A take-out robot's carriage runs along this beam on a pedestal: 313 kg, with 3.8 kN m of roll about x, 405 mm beyond the end screws.

x from the mounting foot's middle, y from the midplane, z from the underside; top z 150, back y 175. Strips, pads and end caps are welded steel.

Top, M8: rails y ±135, x −915 to 2365 every 80, and −965/2415; stops y 74, x −751/−731/−711/2234/2254/2274; belt anchors y 0, x −1060/−1046/2399/2413/2445.5/2460.5, on pads from x −1112 to −900 and 2260 to 2472. M5 dogs: y −90, x −776/−716/1836/1896; y −64, x 602/1042/1282/1722.

Underside, M16: y ±136, x −110 to 1835 every 389.

Back: tray M8, z 115, x 1020/1680/2340 ±22; junction box M6, x 540/720, z 40/110; regulator M6, x 826/894, z 110; safety unit M4, x 568/692, z 75.

200 yearly.

Roll decides the section. A closed tube 350 × 150 with a 10 mm wall has a torsion constant of 4 × 47,600² × 10/960 = 94 million mm⁴, so 3.8 kN m over 405 mm twists it only 0.2 mrad. Bending hardly counts: the carriage's 3.1 kN deflects the overhang by about 0.01 mm.

S235 hollow section comes in this form, welds to the strips and pads, and needs only sawing to 3,597 mm. The ends lie 8 and 5 mm past the anchor pads.

The 10 mm wall gives an M8 thread eight turns, so the top needs no inserts. The M16 threads get five turns here and more in the pads welded beneath them. The threads for the rails and the M16 screws are cut after welding and straightening, through both layers at once, so they line up.

CAD program (CadQuery, mm):

```python
"""Traverse beam."""

import cadquery as cq

TRAVERSE_STROKE = 2500
LIMIT_AT, OVERRUN = 6, 10  # from the end of a stroke to the limit switch, and to the shock absorber
RAIL_PITCH = 80
DECK = 750  # the traverse rails' seat
BEAM_X = (-1120, 2477)
BEAM_W = 350
BEAM_H = 150
BEAM_R = 20
BEAM_WALL = 10
SEAT_H = 5
STRIP_L, STRIP_COUNT = 560, 6  # each strip is in lengths that the mill takes
BEAM_TOP = DECK - SEAT_H
BEAM_Z = BEAM_TOP - BEAM_H
SEAT_BOLT_X, SEAT_BOLT_Y = [-110 + 389 * k for k in range(6)], 136
TRAVERSE_RAIL_X, TRAVERSE_RAIL_L, TRAVERSE_RAIL_Y = 725, STRIP_COUNT * STRIP_L, 135
RAIL_END_L = 20
TRAVERSE_ANCHOR_X = (-900, 2260)
TRAY_Z = 620
TRAY_BRACKET_X = (1020, 1680, 2340)
TRAY_BRACKET_T = 5
JUNCTION_X = 630
REGULATOR_X = 860
SAFETY = (70, 110, 45)  # the safety controller
ANCHOR_PLAY = 14
ANCHOR_L, ANCHOR_BOLTS = 170, (139, 153)  # a wide anchor is screwed down by its tail
TENSIONER_GAP = 8
TENSIONER_BOLTS = (7.5, 22.5)
STOP_BOLTS = (14, 34, 54)
HOLDER = (50, 60, 36)
ABSORBER = (40, 130, 390)  # hydraulic shock absorber: stroke, body, joules
ABSORBER_CAP = (18, 10)
ABSORBER_OUT = 15
DOG = (100, 14, 25)
TRAVERSE_HOLDER_X, TRAVERSE_HOLDER_Y = (-597, -380), 74
TRAVERSE_LIMIT = (-690, -90)
ZONE_SWITCH = (-718, -64)
CLEAR_FROM, ZONE_DOG_L = 1200, 680  # from this travel on the arm is clear of the mould, and two dogs end to end keep the zone switch on


def both(size, about=0):
    return about - size, about + size


def grid(xs, ys):
    return [(x, y) for x in xs for y in ys]


def end_dogs(limit, stroke, length):
    """The middles of the two dogs or flags whose edges meet a limit switch just outside the stroke."""
    return limit - LIMIT_AT - length / 2, limit + stroke + LIMIT_AT + length / 2


# Rails: the screws keep their pitch from strip to strip
rail_count = TRAVERSE_RAIL_L // RAIL_PITCH
rail_x = [TRAVERSE_RAIL_X + (k - (rail_count - 1) / 2) * RAIL_PITCH for k in range(rail_count)]
RAIL_HOLES = grid(rail_x, both(TRAVERSE_RAIL_Y))
RAIL_ENDS = grid(both((TRAVERSE_RAIL_L + RAIL_END_L) / 2, TRAVERSE_RAIL_X), both(TRAVERSE_RAIL_Y))

# The near anchor has no tensioner: the belt draws its slots' ends against the screws.
near, far = TRAVERSE_ANCHOR_X
ANCHOR_HOLES = [(near - ANCHOR_PLAY / 2 - b, 0) for b in ANCHOR_BOLTS] + [(far + b, 0) for b in ANCHOR_BOLTS]
TENSIONER_HOLES = [(far + ANCHOR_L + TENSIONER_GAP + b, 0) for b in TENSIONER_BOLTS]

# Stops, with the robot at home
reach = HOLDER[0] / 2 + ABSORBER_OUT + ABSORBER[0] + ABSORBER_CAP[1] + OVERRUN
STOP_HOLES = [(TRAVERSE_HOLDER_X[0] - reach - b, TRAVERSE_HOLDER_Y) for b in STOP_BOLTS]
STOP_HOLES += [(TRAVERSE_HOLDER_X[1] + reach + TRAVERSE_STROKE + b, TRAVERSE_HOLDER_Y) for b in STOP_BOLTS]

DOG_HOLES = [(x + dx, TRAVERSE_LIMIT[1]) for x in end_dogs(TRAVERSE_LIMIT[0], TRAVERSE_STROKE, DOG[0]) for dx in both(30)]
ZONE_DOG_HOLES = [(ZONE_SWITCH[0] + CLEAR_FROM + ZONE_DOG_L * (k + 0.5) + dx, ZONE_SWITCH[1]) for k in (0, 1) for dx in both(220)]

# Holes in the side, as x and height
TRAY_BRACKET_HOLES = [(x + dx, TRAY_Z - TRAY_BRACKET_T + 95 - BEAM_Z) for x in TRAY_BRACKET_X for dx in both(22)]
JUNCTION_HOLES = grid(both(90, JUNCTION_X), both(35, BEAM_H / 2))
REGULATOR_HOLES = grid(both(34, REGULATOR_X), [BEAM_H / 2 + 35])
SAFETY_HOLES = grid(both(SAFETY[1] / 2 + 7, JUNCTION_X), [BEAM_H / 2])

SEAT_HOLES = grid(SEAT_BOLT_X, both(SEAT_BOLT_Y))

section = cq.Workplane("YZ", origin=(BEAM_X[0], 0, BEAM_H / 2))
length = BEAM_X[1] - BEAM_X[0]
bore = (
    section.rect(BEAM_W - 2 * BEAM_WALL, BEAM_H - 2 * BEAM_WALL)
    .extrude(length)
    .edges("|X")
    .fillet(BEAM_R - BEAM_WALL)
)
beam = (
    cq.Workplane("YZ", origin=(BEAM_X[0], 0, BEAM_H / 2))
    .rect(BEAM_W, BEAM_H)
    .extrude(length)
    .edges("|X")
    .fillet(BEAM_R)
    .cut(bore)
)

top = cq.Workplane("XY", origin=(0, 0, BEAM_H))
side = cq.Workplane("XZ", origin=(0, BEAM_W / 2, 0))
bottom = cq.Workplane("XY")

m8 = RAIL_HOLES + RAIL_ENDS + ANCHOR_HOLES + TENSIONER_HOLES + STOP_HOLES
beam = beam.copyWorkplane(top).pushPoints(m8).circle(8 / 2).cutBlind(-BEAM_WALL)
beam = beam.copyWorkplane(top).pushPoints(DOG_HOLES + ZONE_DOG_HOLES).circle(5 / 2).cutBlind(-BEAM_WALL)
beam = beam.copyWorkplane(side).pushPoints(TRAY_BRACKET_HOLES).circle(8 / 2).cutBlind(BEAM_WALL)
beam = beam.copyWorkplane(side).pushPoints(JUNCTION_HOLES + REGULATOR_HOLES).circle(6 / 2).cutBlind(BEAM_WALL)
beam = beam.copyWorkplane(side).pushPoints(SAFETY_HOLES).circle(4 / 2).cutBlind(BEAM_WALL)
beam = beam.copyWorkplane(bottom).pushPoints(SEAT_HOLES).circle(16 / 2).cutBlind(BEAM_WALL)

result = beam
```
